This arm swings between a reducer at the shoulder and a pivot 500 mm away at the elbow of a packing robot. We need 24 a year.

Offsets are along the axes, from the arm's mid-plane. The reducer's output face is at -75 mm, with a pilot 60 mm in diameter and 6 high, six M12 threads on a 90 mm circle, and a 10 mm dowel on that circle, midway between two threads. The screws go in from the arm's far side, which is then closed by a flush cap held by one M8 screw in the middle of the pilot. A fixed plate lies at -80 mm.

The elbow takes two taper roller bearings of 55 mm outside diameter, a sleeve between them that must be locked, and two seals. The forearms pass at -70 and +70 mm.

The elbow force reaches 4 kN across the arm, in the plane of swing. The arm should be light, and it works above filled bottles.

Light and stiff means hollow. Two dozen a year suits a sand casting in A356 with one core; a die would never pay. The hollow opens at the shoulder well and into the elbow bore.

The arm is 120 mm thick, which clears each forearm by 10 mm, and tapers from 152 to 80 mm in width. The flanks are 10 to 11 mm thick and feed the 8 mm floor and roof as the metal freezes. With 4 kN across the elbow, bending just past the shoulder well comes to about 10 MPa.

A 124 mm hub reaches down to the reducer. Its floor, 25 mm thick under the screw heads, takes the M12 screws, through a 118 mm well with a recess for the cap. The pilot centres the arm, so the dowel sits in a radial slot and sets only the angle.

The elbow is bored straight through for both bearings. An 8 mm hole at the tip takes the sleeve's set screw.

The model, in build123d:

```python
"""Upper arm. Its x runs from the shoulder to the elbow, and its z along the axes, from the arm's mid-plane away from the reducer."""

import math
from build123d import *

UPPER_ARM = 500
OUTPUT_PILOT = 60
OUTPUT_PCD = 90
HUB_U = -75
ARM_HALF, ARM_ROOT, ARM_TIP, ARM_EDGE, ARM_DRAFT = 60, 152, 80, 8, 1
ARM_WALL = 8
ARM_WELL = 118
ARM_FLOOR = -50
ARM_CAP = 124
HUB_D, HUB_FILLET, ARM_FLANK = 124, 3, 11  # the flanks are thicker than floor and roof, which they feed as the casting freezes
BEARING_D = 55
PRESS = 0.04
ARM_WASHER = (13, 24, 2.5)
DOWEL_SLOT = (12, 10.04)  # beside a pilot or another dowel, a dowel sets the angle only: its mate has a radial slot
LEAD_IN = 1
X = Vector(1, 0, 0)
Z = Vector(0, 0, 1)
UP, DOWN = (Align.CENTER, Align.CENTER, Align.MIN), (Align.CENTER, Align.CENTER, Align.MAX)
CLEAR = {3: 3.4, 4: 4.5, 5: 5.5, 6: 6.6, 8: 9, 10: 11, 12: 13.5, 16: 17.5}
SIDES = (-1, 1)


def at(point, way=Z, across=None):
    """A place whose z points along way; its y points up unless across gives its x."""
    if across is None:
        across = X if abs(way.Z) > 0.99 else Z.cross(way)
    return Plane(origin=point, x_dir=across, z_dir=way).location


def circle_of(diameter, count, first=0):
    turns = [math.radians(first + 360 * k / count) for k in range(count)]
    return [(diameter / 2 * math.cos(t), diameter / 2 * math.sin(t)) for t in turns]


def disc(d, z0, z1, mode=Mode.ADD):
    with Locations((0, 0, min(z0, z1))):
        Cylinder(d / 2, abs(z1 - z0), align=UP, mode=mode)


def bore(d, z0, z1):
    disc(d, z0, z1, Mode.SUBTRACT)


def block(w, h, z0, z1, x=0, y=0, mode=Mode.ADD):
    with Locations((x, y, min(z0, z1))):
        Box(w, h, abs(z1 - z0), align=UP, mode=mode)


OUTPUT_SCREWS = circle_of(OUTPUT_PCD, 6, 30)
OUTPUT_DOWEL = (OUTPUT_PCD / 2, 0)


def arm_outline(inset=0):
    with BuildSketch() as outline:
        root, tip = ARM_ROOT / 2, ARM_TIP / 2
        lean = math.asin((root - tip) / UPPER_ARM)
        flank = lambda x: (root - x * math.sin(lean)) / math.cos(lean)
        touch = (UPPER_ARM + tip * math.sin(lean), tip * math.cos(lean))
        with BuildLine():
            Polyline(touch, (-root, flank(-root)), (-root, -flank(-root)), (touch[0], -touch[1]))
            ThreePointArc((touch[0], -touch[1]), (UPPER_ARM + tip, 0), touch)
        make_face()
        fillet(outline.vertices().group_by(Axis.X)[0], 55)
        if inset:
            offset(amount=-inset)
    return outline.sketch


def arm_body():
    """The outside of an upper arm; it parts at z = 0."""
    with BuildPart() as body:
        for way in (Z, -Z):
            extrude(arm_outline(), amount=ARM_HALF, dir=way, taper=ARM_DRAFT)
        fillet(body.edges().group_by(Axis.Z)[0] + body.edges().group_by(Axis.Z)[-1], ARM_EDGE)
        with Locations((0, 0, HUB_U)):
            Cone(HUB_D / 2, HUB_D / 2 + 1, -HUB_U - ARM_HALF + 1, align=UP)
        fillet(body.edges().filter_by(GeomType.CIRCLE).filter_by(lambda edge: edge.is_closed).sort_by(Axis.Z)[-1], HUB_FILLET)
    return body.part


def arm_room():
    """The cored hollow, from the well over the hub to the elbow's bore."""
    with BuildPart() as room:
        extrude(arm_outline(ARM_FLANK), amount=ARM_HALF - ARM_WALL, both=True)
        block(UPPER_ARM - 90, ARM_ROOT, -ARM_HALF, ARM_HALF, x=UPPER_ARM / 2, mode=Mode.INTERSECT)
        fillet(room.edges(), 6)
        block(50, 30, -22, 22, x=UPPER_ARM - 30)
        disc(ARM_WELL, ARM_FLOOR + 2, ARM_HALF)
        fillet(room.edges().filter_by(GeomType.CIRCLE).filter_by(lambda edge: edge.radius == ARM_WELL / 2).group_by(Axis.Z)[0], 3)
    return room.part


def bearing_seat():
    """A pivot's bore through the current places, with a lead-in at each end."""
    d = BEARING_D - PRESS
    bore(d, -ARM_HALF, ARM_HALF)
    with Locations(*[at((0, 0, s * ARM_HALF), Z * s) for s in SIDES]):
        Cone(d / 2, d / 2 + LEAD_IN, LEAD_IN, align=DOWN, mode=Mode.SUBTRACT)


def dowel_slot(spot, z0, z1, pilot=(0, 0)):
    """Points at the pilot, or at the dowel that serves as one."""
    with BuildSketch(Plane.XY.offset(z0)) as slot:
        with Locations(spot):
            SlotOverall(*DOWEL_SLOT, rotation=math.degrees(math.atan2(spot[1] - pilot[1], spot[0] - pilot[0])))
    extrude(slot.sketch, amount=z1 - z0, mode=Mode.SUBTRACT)


with BuildPart() as arm:
    add(arm_body())
    add(arm_room(), mode=Mode.SUBTRACT)
    bore(OUTPUT_PILOT, HUB_U, 0)
    bore(ARM_CAP, ARM_HALF - 5, ARM_HALF)
    with Locations(*OUTPUT_SCREWS):
        bore(CLEAR[12], HUB_U, ARM_FLOOR)
        bore(ARM_WASHER[1] + 1, ARM_FLOOR, ARM_FLOOR + 5)
    dowel_slot(OUTPUT_DOWEL, HUB_U, ARM_FLOOR + 5)
    with Locations((UPPER_ARM, 0)):
        bearing_seat()
    with Locations(at((UPPER_ARM, 0, 0), X)):
        bore(8, 0, ARM_TIP)

result = arm.part
```
